- Lets a spring's sheet-metal stirrup swing on the end of a robot's forearm.
- Turns on a shoulder screw, Ø5 and 6 mm long, that stands on a flat; distances count from that flat. The screw's head is 9 mm across.
- The stirrup's arm is 2 mm stainless sheet, centred 2.3 mm from the flat. Its end is 16 mm wide and can be bored to suit the roller.
- The arm must not slip off over the screw's head.
- Load: half of a 95 N spring pull, always the same way.
- Motion: up to 42° to either side, twice a second, without oiling.
- 7,200 a year.

Steel sheet swinging straight on a steel screw would cut into it, so a plastic bush goes between. Acetal runs unoiled on both. At 7,200 a year a small multi-cavity mould pays, and the shape suits it: walls of 1.4 and 1.5 mm, and no undercut.

The bore is 5.2 mm, free on the Ø5 shoulder. The body is Ø8, which leaves nearly 4 mm of sheet round the eye. Half the spring's pull, 47.5 N, bears on 8 × 2 mm: 3 MPa.

The body is 4.2 mm long, so the 2 mm sheet can float and find its own line. Beyond it a Ø12 flange, 1.5 mm thick, is wider than the eye and keeps the stirrup off the screw's head. Together they make 5.7 mm on a 6 mm shoulder, so the tightened screw never pinches the roller. The free end has a 0.3 mm bevel to enter the eye.

The model, in CadQuery:

```python
"""Spring roller."""

import cadquery as cq

ROLLER_D, ROLLER_BORE, ROLLER_L, ROLLER_FLANGE = 8, 5.2, 4.2, (12, 1.5)

roller = (
    cq.Workplane("XY")
    .circle(ROLLER_D / 2)
    .extrude(ROLLER_L)
    .faces("<Z")
    .edges()
    .chamfer(0.3)
    .union(cq.Workplane("XY", origin=(0, 0, ROLLER_L)).circle(ROLLER_FLANGE[0] / 2).extrude(ROLLER_FLANGE[1]))
    .cut(cq.Workplane("XY").circle(ROLLER_BORE / 2).extrude(ROLLER_L + ROLLER_FLANGE[1]))
)

result = roller
```
